It joins four rail blocks inside a covered channel to a tool plate outside, and must reach round the cover. Heights are from the blocks' tops; s runs along the travel, u across.

- Blocks centred at s ±25, u ±30, each with M3 threads on a 20 mm square, 3.8 mm deep.
- Channel walls: u 47 to 51, tops 6 mm up.
- Cover: u ±40, lips down to 14 mm, face at 22 mm.
- Tool plate: back at 26 mm, eight M5 screws at s ±18.75 and ±56.25, u ±48; 4 mm dowels at s 0, u ±48.
- Belt clamp: seat 8 mm up, M3 threads at s 20 and 34, u −4, dowel between them. Its head, 21 mm long, rises to 12 mm over u 0.5 to 15.
- Sensor flag on the upper end: M3 at u 20 and 27, 3.2 mm up.
- Weight carried 46 N; belt force up to 125 N.
- 300 a year.

The path round the cover is the same all along the travel, so it becomes an extruded section in 6063-T6, cut to 135 mm, milled and anodised.

Two feet stand on the blocks and a 5 mm web joins them. The web's top is at 13 mm, 1 mm under the cover's lips. An ear on each side passes over the channel's wall and up past the cover, with 1 mm to each. The ears end at 26 mm, so the tool plate clears the cover by 4 mm.

The outer block screws, at u ±40, lie partly under the ears. Holes of 6.5 mm from above let head and key through. Counterbores leave 9 mm under the heads, so an M3 x 12 screw enters the block by 3 mm of its 3.8.

A 25 x 15.2 mm window makes room for the clamp's head. The length puts the outermost M5 threads 11.25 mm from the ends.

The part in build123d (millimetres):

```python
"""Z carriage. x is the brief's s and y its u; z = 0 lies 21 mm under the blocks' tops."""

from collections import namedtuple
from functools import cache
from build123d import *

UP = (0, 0, 1)
RIGHT = (1, 0, 0)
FRONT = (0, -1, 0)
BACK = (0, 1, 0)


def grid(xs, ys, zs):
    """Every point with one of the xs, ys and zs; a single number stands for itself."""
    xs, ys, zs = ((v,) if isinstance(v, (int, float)) else v for v in (xs, ys, zs))
    return [(x, y, z) for x in xs for y in ys for z in zs]


def pair(half, about=0):
    return (about - half, about + half)


def row(count, pitch, about=0):
    return [about + (k - (count - 1) / 2) * pitch for k in range(count)]


PITCH = {3: 0.5, 4: 0.7, 5: 0.8, 6: 1.0, 8: 1.25, 12: 1.0}  # M12 is the fine thread of panel fittings
CLEARANCE = {3: 3.4, 4: 4.5, 5: 5.5, 6: 6.6, 8: 9.0}
COUNTERBORE = {3: 6.5, 4: 8.0, 5: 10.0, 6: 11.0}
COUNTERSINK = {3: 6.8, 4: 9.0, 5: 11.3}
DOWEL_D, DOWEL_L, DOWEL_SEAT = 4, 12, 3.98  # an m6 dowel is 0.012 to 0.032 tight in its seat
DECK_Z, DECK_T = 115, 8
BRIDGE_TOP = 453
CHANNEL_HALF = 51
CHANNEL_RIM = 27
BEAM_Z = BRIDGE_TOP - CHANNEL_HALF
BEAM_FACE_Y = 193
Stage = namedtuple("Stage", "frame travel middle pose motor idler seat carriage clamp")
Y_CENTRE, HEAD_X, Z_BACK, Z_CENTRE = -12, -60, 146, 450
STAGES = {
    "y": Stage(Location(Plane((Y_CENTRE, 0, DECK_Z - DECK_T), BACK, UP)), 300, 5.5, -88, 235, -189.5, 14, 110, 20),
    "x": Stage(Location(Plane((0, BEAM_FACE_Y, BEAM_Z), RIGHT, FRONT)), 300, -20.5, HEAD_X, 204.5, -220, 8, 100, 15.5),
    "z": Stage(Location(Plane((HEAD_X, Z_BACK, Z_CENTRE), UP, FRONT)), 100, -19.5, -2.5, 117.5, -107.5, 8, 135, 27),
}
SY, SX, SZ = STAGES.values()
RAIL_U = pair(30)
BLOCK_S = pair(25)
BLOCK_H = 13
BLOCK_HOLES = pair(10)
BELT_Z = 11
CLAMP_L = 21
CLAMP_Z = (BELT_Z, 29)
CLAMP_HEAD = (0.5, 33)
CLAMP_SCREWS = pair(7)
CLAMP_SCREW_U = -4
CLAMP_WINDOW = (CLAMP_L + 4, 15.2, 2)
FLAG_Z = 16.2
FLAG_U = (20, 27)
EAR_U, EAR_HALF, EAR_TOP, WEB_TOP, FOOT_U = 48, 7, 47, 34, (16.5, 44.5)
Z_EAR_SCREWS = grid(row(4, 37.5), pair(EAR_U), EAR_TOP)
Z_EAR_DOWELS = grid(0, pair(EAR_U), EAR_TOP)


def facing(points, way, lift=0):
    """A place at each point, its z along way."""
    return [Location(Plane(Vector(p) + Vector(way) * lift, z_dir=way)) for p in points]


def turned(*outline):
    """A body of revolution about z, from its (radius, z) outline."""
    return Solid.revolve(Face(Wire.make_polygon([(r, 0, z) for r, z in outline])), 360, Axis.Z)


def sink(points, way, *outline):
    """Cuts a hole of this (radius, z) outline at each point of a face that looks along way."""
    with Locations(*facing(points, way)):
        add(turned((0, 0), *outline), mode=Mode.SUBTRACT)


def drilled(points, way, d, depth):
    sink(points, way, (d / 2, 0), (d / 2, -depth), (0, -depth))


def piloted(points, way, d, depth, pilot, further):
    end = depth + further
    sink(points, way, (d / 2, 0), (d / 2, -depth), (pilot / 2, -depth), (pilot / 2, -end), (0, -end - 0.3 * pilot))


def tapped(points, way, m, depth):
    """A blind thread, with the tap drill's hole under it."""
    piloted(points, way, m, depth, m - PITCH[m], 2.5 * PITCH[m])


def reamed(points, way, depth=DOWEL_L / 2, d=DOWEL_SEAT):
    """A blind reamed hole for a dowel."""
    piloted(points, way, d, depth, DOWEL_D - 0.2, 0.55)


def counterbored(points, way, m, head, depth):
    r, big = CLEARANCE[m] / 2, COUNTERBORE[m] / 2
    sink(points, way, (big, 0), (big, -head), (r, -head), (r, -depth), (0, -depth))


def countersunk(points, way, m, depth):
    r, big = CLEARANCE[m] / 2, COUNTERSINK[m] / 2
    sink(points, way, (big, 0), (r, r - big), (r, -depth), (0, -depth))


def window(points, plane, width, height, r, depth):
    """A rounded opening, cut inward from each point of a face that lies like plane."""
    with BuildSketch(*[Plane(p, plane.x_dir, plane.z_dir) for p in points]) as opening:
        if r >= min(width, height) / 2:
            SlotOverall(max(width, height), min(width, height), rotation=90 * (height > width))
        else:
            RectangleRounded(width, height, r)
    extrude(opening.sketch, -depth, mode=Mode.SUBTRACT)


def mirrored(half):
    """A whole outline from its right half."""
    return [*half, *[(-u, w) for u, w in reversed(half)]]


def die_section(outline, *voids, r=0.5):
    """An extrusion's section: an outline and its hollows, with the radii that a die needs."""
    with BuildSketch() as section:
        Polygon(*outline, align=None)
        fillet(section.vertices(), r)
        for corners in voids:
            with BuildSketch(mode=Mode.SUBTRACT) as void:
                Polygon(*corners, align=None)
                fillet(void.vertices(), 2)
    return section.sketch


def clamp_window(stage, top):
    return (stage.clamp, CLAMP_HEAD[0] - 0.2 + CLAMP_WINDOW[1] / 2, top)


def clamp_dowel(stage, top):
    return (stage.clamp, CLAMP_SCREW_U, top)


def block_screws(z):
    return grid([s + k for s in BLOCK_S for k in BLOCK_HOLES], [u + k for u in RAIL_U for k in BLOCK_HOLES], z)


def carriage_holes(stage, top, head):
    """Screws for the four blocks and the home flag; screws, dowel and window for the belt clamp."""
    web = top - CLAMP_Z[1]
    counterbored(block_screws(top), UP, 3, head, top - stage.seat - BLOCK_H)
    countersunk(grid([stage.clamp + s for s in CLAMP_SCREWS], CLAMP_SCREW_U, top), UP, 3, web)
    drilled([clamp_dowel(stage, top)], UP, DOWEL_D, web)
    window([clamp_window(stage, top)], Plane.XY, *CLAMP_WINDOW, web)
    tapped(grid(stage.carriage / 2, FLAG_U, stage.seat + FLAG_Z), RIGHT, 3, 6)


EAR_RELIEFS = [p for p in block_screws(EAR_TOP) if abs(p[1]) > RAIL_U[1]]


def eared_carriage(stage):
    """The extruded section, two feet on the blocks and two ears that pass the cover's edges, with the holes for blocks, clamp and flag."""
    foot, neck = stage.seat + BLOCK_H, CHANNEL_RIM + 1
    (inner, outer), ear = FOOT_U, pair(EAR_HALF, EAR_U)
    half = [(inner, CLAMP_Z[1]), (inner, foot), (outer, foot), (outer, neck), (ear[1], neck), (ear[1], EAR_TOP), (ear[0], EAR_TOP), (ear[0], WEB_TOP)]
    extrude(Plane.YZ * die_section(mirrored(half)), stage.carriage / 2, both=True)
    drilled(EAR_RELIEFS, UP, COUNTERBORE[3], EAR_TOP - WEB_TOP)
    carriage_holes(stage, WEB_TOP, 4)


@cache
def make_z_carriage():
    with BuildPart() as carriage:
        eared_carriage(SZ)
        tapped(Z_EAR_SCREWS, UP, 5, 10)
        reamed(Z_EAR_DOWELS, UP)
    return carriage.part


result = make_z_carriage()
```
